A robot joint has a cable bundle through its middle, up to 10 mm thick. Round it spins a motor shaft at up to 4,950 rpm. This part keeps the two apart and turns with the joint's output, at 49 rpm at most.

All positions in mm, rearward from the joint's output face:
- Output plate: bore Ø15.5 from 1.2 to 5.8, with a shoulder at 1.2 round a Ø12 hole. The part is held here and goes in from behind.
- Motor shaft, with the cam in front and the encoder hub behind: bore Ø16.25, from 6.3 to 62.1.
- Rear bearing: bore Ø15, from 72.6 to 76.6. The part enters it from the front, blind, and must not push on it endways.
- Rear cover: opening Ø15.2, outer face at 77.6; nothing may stand out.

Dry room, 1,000 pieces a year.

Only about 2 mm of radius lies between the plate's 12 mm hole and the spinning shaft, so the part is a plain tube. Drawn 6061-T6, 16 × 2 mm, already has the 12 mm bore; only the outside and ends are turned.

The body is Ø15.54. That grips the plate's bore by 0.04 and leaves 0.35 mm all round inside the shaft. The press seat and the rear journal are turned in one pass, so they share an axis.

The journal is Ø14.985, so it slides in the bearing with 0.015 play. Its shoulder stops at 72.0, 0.6 short of the bearing, which leaves the tube free to move endways. Behind the journal a short cone drops to Ø14 and finds the bearing during blind assembly. The tube ends at 77.4, 0.2 inside the cover's face.

The part in CadQuery (millimetres):

```python
"""Output tube. Shields the user's cables from the motor shaft."""

import cadquery as cq

BORE_D = 12
EDGE = 0.3
SMALL_EDGE = 0.2
SLIDE_PLAY = 0.015
TUBE_END_D, TUBE_END_Z = 14, 77.4
TUBE_SEAT_D = 15.5
TUBE_GRIP = 0.04
TUBE_Z = 1.2
TUBE_D = TUBE_SEAT_D + TUBE_GRIP
TUBE_BEARING, TUBE_BEARING_Z = (15, 21, 4), 72.6                           # size 6702
TUBE_FLOAT = 0.6                                                           # the tube slides in its bearing

tube = (
    cq.Workplane("XZ")
    .moveTo(BORE_D / 2 + SMALL_EDGE, TUBE_Z)
    .lineTo(TUBE_D / 2 - EDGE, TUBE_Z)
    .lineTo(TUBE_D / 2, TUBE_Z + EDGE)
    .lineTo(TUBE_D / 2, TUBE_BEARING_Z - TUBE_FLOAT)
    .lineTo((TUBE_BEARING[0] - SLIDE_PLAY) / 2, TUBE_BEARING_Z - TUBE_FLOAT)
    .lineTo((TUBE_BEARING[0] - SLIDE_PLAY) / 2, TUBE_BEARING_Z + TUBE_BEARING[2] - 0.5)
    .lineTo(TUBE_END_D / 2, TUBE_END_Z - 0.5)
    .lineTo(TUBE_END_D / 2, TUBE_END_Z)
    .lineTo(BORE_D / 2 + EDGE, TUBE_END_Z)
    .lineTo(BORE_D / 2, TUBE_END_Z - EDGE)
    .lineTo(BORE_D / 2, TUBE_Z + SMALL_EDGE)
    .close()
    .revolve(360, (0, 0, 0), (0, 1, 0))
)

result = tube
```
